- Job: closes the battery bay of a handheld lab instrument. It opens by hand with 5 to 15 N, sliding 12 mm back and then lifting off.
- Datum: a point on the housing's centre line; x rearward, z up, y across.
- Rim below: an arc of 393 mm radius, its top at z = 3, running back to x = 84.
- Head cap in front: meets the cover on a curved seam of 24 mm radius, foremost at x = -10. Inside the cap a fixed ridge points down, its tip at z = 7.1 and its front flank at x = -19.5.
- Frame ledges: four, 15 and 39 mm back along the arc, 17.7 mm either side; undersides about 2 mm below the rim's top.
- Cell: 37 x 25 mm, centred at x = 13.6, top near z = 3.7. It may swell, and must stay put in a fall.
- A light ring, 11 mm outside and 7 mm inside, shows at x = 65.3.
- Wiped with ethanol; 30,000 a year.

No tools and no loose parts: the cover is one ABS moulding with its own spring. Four hooks, 6 mm long with 1.2 mm toes, reach under the ledges and hold it down while it's shut.

The spring is a tongue 7 mm wide and 1.1 mm thick, which reaches forward under the head cap. Its ridge overlaps the cap's by 0.7 mm, about 10 mm from the root. That strains it 1.5 x 1.1 x 0.7 / 10² = 1.2%, about the most ABS springs back from, so a thicker tongue is out and the force comes from width. A 55 degree holding flank triples the tongue's force at a friction of 0.3. The tongue takes about 3.5 N to bend, so that makes about 10.5 N on paper, within the 5 to 15 N allowed. A tongue 14 mm wide would take twice that, about 21 N, 6 N too much, at the same strain. At 7 mm it still carries the 5 mm wide ridge. The lead-in is 35 degrees, for easy closing.

The tongue reaches 11.9 mm ahead of the seam, so after the 12 mm slide it lifts clear of the cap. Two ribs stop 0.6 to 1.2 mm above the cell, which keeps it in its bay and leaves room to swell.

CAD program (build123d, mm):

```python
"""Battery cover."""

import math
from functools import cache
from build123d import *

DRAFT = 0.6
BALL_R = 22
NOSE_TILT = 18
HEAD = Pos(-62, 0, 160) * Rot(0, NOSE_TILT, 0)
ARC_R = 390
RIM_TOP = 3
DECK_TOP = -2.3
PLAN = (-5, 136.5, 20.2, 0.26, 2.45)  # from s, to s, half width, skew, fullness
CROWN = (-5, 137.5, 20.8, 12.6, 0.1, 2.45)  # from s, to s, half width, height, its skew, its fullness
TOP_WALL = 2


def on_rim(s, h=0):
    return HEAD * Pos(0, 0, -ARC_R) * Rot(0, math.degrees(s / ARC_R), 0) * Pos(0, 0, ARC_R + h)


RIB = 1.1
CELL_SIZE = (37, 25, 6)
COVER = on_rim(53)
SEAM_X = -10
SEAM_R = 24
RING_X, RING_D, RING_BORE = 65.3, 11.2, 6.8
HOOKS = [COVER.inverse() * on_rim(s, 0.8) for s in (68, 92)]
HOOK_LONG, HOOK_Y, HOOK_THICK, HOOK_TOE = 6, 17.7, 1.3, 1.2
TONGUE_LONG, TONGUE_WIDE, TONGUE_THICK, TONGUE_TOP = 11.9, 7, 1.1, 6.9  # the detent's spring; its width sets the opening force
ROOT_TOP = 10.6
ROOT_DRAFT = 1
DETENT_X = -20
DETENT_HIGH = 0.9
HOLD_ANGLE = 55
LEAD_ANGLE = 35


def egg(turn, skew, fullness):
    """A point (along, across) of a unit egg-shaped outline."""
    c, s = math.cos(turn), math.sin(turn)
    r = (abs(c) ** fullness + abs(s) ** fullness) ** (-1 / fullness)
    return c * r, s * r * (1 + skew * c * r)


def crown_point(back, around):
    """The skin of neck and battery cover: half ellipses that stand on the rim's arc."""
    start, end, half, high, skew, fullness = CROWN
    turn = math.radians(140 - 132 * back)
    along, across = egg(turn, PLAN[3], fullness)
    lift = egg(turn, skew, fullness)[1] * math.sin(math.pi * around)
    return (on_rim(start + (end - start) * (along + 1) / 2, high * lift) * Pos(0, half * across * math.cos(math.pi * around))).position


def inside_skin(stock, point, depth, seed):
    """What lies on the seed's side of a skin, `depth` under it."""
    def sunk(a, b):
        p = point(a, b)
        return p + (point(a + 1e-4, b) - p).cross(point(a, b + 1e-4) - p).normalized() * depth

    skin = Face.make_surface_from_array_of_points([[sunk(i / 48, j / 36) for j in range(37)] for i in range(49)], tol=0.02)
    return next(s for s in split_solids(stock, skin) if s.is_inside(seed))


def split_solids(stock, face):
    return [s for side in stock.split(face, Keep.BOTH) if side for s in ShapeList(side if isinstance(side, list) else [side]).solids()]


def slab(x0, x1, y0, y1, z0, z1):
    return Solid.make_box(abs(x1 - x0), abs(y1 - y0), abs(z1 - z0), Plane((min(x0, x1), min(y0, y1), min(z0, z1))))


def under(h):
    """All that lies under the rim's arc at height h."""
    return HEAD * Solid.make_cylinder(ARC_R + h, 160, Plane((0, -80, -ARC_R), (0, 0, -1), (0, 1, 0)))


def ball(depth):
    return HEAD * Rot(0, 0, 170) * Solid.make_sphere(BALL_R - depth)


@cache
def top_body(depth):
    """Dome, neck and battery cover as one, `depth` under the skin."""
    stock = HEAD * slab(-30, 150, -30, 30, -40, 30) - under(RIM_TOP - (0.3 if depth else 0))
    body = inside_skin(stock - HEAD * slab(-40, 12, -40, 40, -50, 40), crown_point, depth, on_rim(70, 5).position) + (ball(depth) & stock)
    crease = [e for e in body.edges() if e.distance_to(on_rim(20 - depth, 9.5 - depth).position) < 1.5]
    return body.fillet(4 + depth, crease) if not depth else body


def cover_zone(gap):
    """All behind the curved seam between head cap and battery cover."""
    with BuildPart() as zone:
        with Locations(COVER * Pos(SEAM_X + SEAM_R, 0)):
            Cylinder(SEAM_R + gap, 100)
            Box(120, 100, 100, align=(Align.MIN, Align.CENTER, Align.CENTER))
    return zone.part


def post(d, high, taper=DRAFT):
    """A drafted pin along z, d across at its foot."""
    return Solid.make_cone(d / 2, d / 2 - high * math.tan(math.radians(taper)), high)


def pad(long, wide, high, taper=DRAFT):
    """A drafted block along z, long x wide at its foot."""
    less = 2 * high * math.tan(math.radians(taper))
    return Solid.make_loft([Wire.make_rect(long, wide), Pos(0, 0, high) * Wire.make_rect(long - less, wide - less)], ruled=True)


def turned(points):
    """A solid of revolution about z from (radius, z) corners."""
    return Solid.revolve(Face(Wire.make_polygon([(r, 0, z) for r, z in points])), 360, Axis.Z)


def hook_places():
    """The heel of each of the cover's hooks, in the cover's axes, with y pointing outward."""
    return [Pos(hook.position) * Rot(0, 0, turn) * Pos(0, HOOK_Y) for hook in HOOKS for turn in (0, 180)]


def detent(x, z, way):
    """A ridge across the latch, whose holding flank begins at x, z; it points up (1) or down (-1)."""
    deep = DETENT_HIGH + TONGUE_THICK
    hold, lead = deep / math.tan(math.radians(HOLD_ANGLE)), 0.4 + DETENT_HIGH / math.tan(math.radians(LEAD_ANGLE))
    corners = [(-0.4, 0), (0, 0), (hold, -deep), (-lead, -deep), (-lead, -DETENT_HIGH)]
    return Solid.extrude(Face(Wire.make_polygon([(x + way * a, -2.5, z + way * b) for a, b in corners])), (0, 5, 0))


def ring_window(play):
    """The light ring's room in the cover's axes: a ring, less the sunken bar that carries its white centre."""
    ring = Pos(RING_X, 0, -8) * turned([(RING_BORE / 2 + play, 0), (RING_D / 2 - play, 0), (RING_D / 2 - play, 20), (RING_BORE / 2 + play, 20)])
    return ring - (slab(RING_X - 0.9 - play, RING_X + 0.9 + play, -8, 8, -9, 12) & COVER.inverse() * top_body(TOP_WALL / 2))


here = COVER.inverse()
with BuildPart() as cover:
    add(here * (top_body(0) & cover_zone(0)))
    add(here * top_body(TOP_WALL), mode=Mode.SUBTRACT)
    add(ring_window(0), mode=Mode.SUBTRACT)
    for place in hook_places():
        leg = place * Pos(0, 4 - HOOK_THICK, -HOOK_THICK) * pad(HOOK_LONG, 8, 12, -DRAFT)
        add([(leg & here * top_body(TOP_WALL / 2)) - here * under(RIM_TOP), leg & place * (slab(-5, 5, -5, 0, -5, 3) + slab(-5, 5, -5, HOOK_TOE, -5, 0))])
    half, low = TONGUE_WIDE / 2, TONGUE_TOP - TONGUE_THICK
    tip = Pos(-TONGUE_LONG, 0) * here * cover_zone(0)  # curved, to lift past the head cap's edge
    tongue = slab(-30, 0, -half, half, low, TONGUE_TOP) & tip
    roof = Pos(SEAM_X + SEAM_R, 0, ROOT_TOP) * Rot(180, 0, 0)  # the tongue hangs on a drafted wall along the seam
    root = slab(-30, 0, -half, half, low, ROOT_TOP) & roof * post(2 * SEAM_R, ROOT_TOP, -ROOT_DRAFT)
    behind = roof * post(2 * (SEAM_R - TOP_WALL), ROOT_TOP, -ROOT_DRAFT)
    add([tongue + root - behind, detent(DETENT_X, TONGUE_TOP + DETENT_HIGH, 1)])
    for y in (8, -8):  # keep the cell in its bay in a fall, with room to swell
        add(Pos(12, y, DECK_TOP + CELL_SIZE[2] + 0.9) * pad(16, RIB, 10, -DRAFT) & here * top_body(TOP_WALL / 2))

result = cover.part
```
